Winding drum for the tendon that closes one digit of a robotic hand. Heights are along its axis, from the drive's mounting foot.
- Driven by a 5 mm steel shaft that ends at 24.3, with a flat 2.1 mm off centre from 17.2 to 21.2.
- Turns a potentiometer's 3 mm shaft, which starts at 24.8 and has a flat 1.2 mm off centre up to 27.8.
- Its upper end runs in a 5 × 8 × 2 ball bearing at 28.3 to 30.3.
- The 0.6 mm tendon leaves at height 22.5, 6.5 mm from the axis. It ends in a crimped stop, 2 mm thick and 2.5 mm long.
- Travel 21.2 mm. The tendon goes slack at times and must stay on.
- Two fixed guards, 105° and 60° wide, stand round it on a 14.8 mm bore, with gaps of 130° and 65° between them. Nothing may reach below 16.8.
- 45 N while winding, 110 N held at rest.
- Must come apart for service; 20 a year.

One turned piece does three jobs here: drum, coupling and bearing journal. I turn it from 7075-T6 bar, neck first, then bore it from the other end in soft jaws. The bore steps from 5 mm for the drive shaft to 3 mm for the potentiometer. An M2.5 set screw grips the first flat and an M2 the second, so both shafts come out again.

A stroke is 21.2 / 6.5 rad = 187°, so the groove can be just 2.4 mm wide. Its flanges are 14.4 mm across, which leaves 0.2 mm to the guards: a slack 0.6 mm tendon can't get out there. In the 130° gap it can, as 2 mm of slack lifts it over the flanges. So I have asked the guards' designer for a band on the same bore, from height 21 to 24, across both gaps. Its part across the 130° gap has to be a separate piece, screwed to the guards last: with its stop in the drum, the tendon can only be led in through that gap, and comes out there for service. The drum suits the band: one set screw's hole ends 0.5 mm below it and the other's starts 1.2 mm above it, so a key reaches both. Without the band the tendon can come off, so the drive mustn't run before the guards have it. The model below has only the drum.

The tendon enters through a 1 mm cross hole, 4.4 mm off the axis so that it passes the shaft. A 2.1 mm counterbore from the far side takes the stop, which pulls against the shoulder. Where the tendon comes out onto the drum it turns almost 50°, and a sharp edge would fray it. So the hole's mouth flares on that side, over a round of 0.5 mm; the flare meets the drum at less than 6°, too flat an edge to fray the tendon. Held at rest, 110 N × 6.5 mm = 0.7 N m goes through the M2.5 screw; that needs a test.

The part in CadQuery (millimetres):

```python
"""Capstan. The tendon comes across the drum through its anchor hole, and draws its stop against the hole's shoulder."""

import cadquery as cq
from math import cos, radians, sin, tan

TENDON_D = 0.6
TENDON_HOLE_D = 1
SHAFT_D = 3
BEARING_BORE = 5
BEARING_W = 2
COLLAR_D = 5.8
JOURNAL_D = BEARING_BORE + 0.005
CAM_END = 24.3
CAPSTAN_R, CAPSTAN_Z, CAPSTAN_FLANGE_D, CAPSTAN_HUB_D, DRUM_Z = 6.5, (17, 27.8), 14.4, 12, (21.3, 23.7)
CAPSTAN_SCREWS = ((19.2, 2.5, 0), (26.2, 2, 70))
DRUM_WALL = 0.8
NECK_BEARING, ANCHOR_Y, ANCHOR_X = 28.3, 4.4, -0.3
ANCHOR_FLARE, ANCHOR_ROUND = (4.72, 5.24, 1.1), 0.5  # where the anchor hole's flare starts and ends on X, its radius there; the round that leads into it
TENDON_Z = sum(DRUM_Z) / 2
STOP_D = 2
LEAD_IN = 0.3


def polar(r, angle):
    return r * cos(radians(angle)), r * sin(radians(angle))


DRUM_R = CAPSTAN_R - TENDON_D / 2 - 0.05
NECK_END = NECK_BEARING + BEARING_W

hub, flange, step, collar, neck = CAPSTAN_HUB_D / 2, CAPSTAN_FLANGE_D / 2, CAM_END + 0.3, COLLAR_D / 2, JOURNAL_D / 2

# The half section (radius, z), with the chamfers at the mouths of the bore
part = (
    cq.Workplane("XZ")
    .polyline([
        (BEARING_BORE / 2 + LEAD_IN, CAPSTAN_Z[0]), (hub, CAPSTAN_Z[0]),
        (hub, DRUM_Z[0] - DRUM_WALL), (flange, DRUM_Z[0] - DRUM_WALL), (flange, DRUM_Z[0]),
        (DRUM_R, DRUM_Z[0]), (DRUM_R, DRUM_Z[1]),
        (flange, DRUM_Z[1]), (flange, DRUM_Z[1] + DRUM_WALL), (hub, DRUM_Z[1] + DRUM_WALL),
        (hub, CAPSTAN_Z[1]), (collar, CAPSTAN_Z[1]), (collar, NECK_BEARING),
        (neck, NECK_BEARING), (neck, NECK_END - 0.3), (neck - 0.3, NECK_END),
        (SHAFT_D / 2 + LEAD_IN, NECK_END), (SHAFT_D / 2, NECK_END - LEAD_IN),
        (SHAFT_D / 2, step), (BEARING_BORE / 2, step), (BEARING_BORE / 2, CAPSTAN_Z[0] + LEAD_IN),
    ])
    .close()
    .revolve(360, (0, 0, 0), (0, 1, 0))
)

for z, d, angle in CAPSTAN_SCREWS:
    across = cq.Plane(origin=(0, 0, z), xDir=(0, 0, 1), normal=(*polar(1, angle - 90), 0))
    part = part.cut(cq.Workplane(across).circle(d / 2).extrude(flange))

# The stop's bore, its drill point and the anchor hole, as a half section (x, radius). The flare cuts the drum only on the side where the tendon turns
flare_start, flare_end, flare_r = ANCHOR_FLARE
stop_r, hole_r = (STOP_D + 0.1) / 2, TENDON_HOLE_D / 2
anchor_hole = (
    cq.Sketch()
    .polygon([
        (-DRUM_R, 0), (-DRUM_R, stop_r), (ANCHOR_X, stop_r),
        (ANCHOR_X + (stop_r - hole_r) / tan(radians(59)), hole_r),
        (flare_start, hole_r), (flare_end, flare_r), (DRUM_R, flare_r), (DRUM_R, 0), (-DRUM_R, 0),
    ])
    .vertices(cq.selectors.NearestToPointSelector((flare_start, hole_r, 0)))
    .fillet(ANCHOR_ROUND)
    .reset()
)
part = part.cut(
    cq.Workplane("XY", origin=(0, ANCHOR_Y, TENDON_Z))
    .placeSketch(anchor_hole)
    .revolve(360, (0, 0, 0), (1, 0, 0))
)

result = part
```
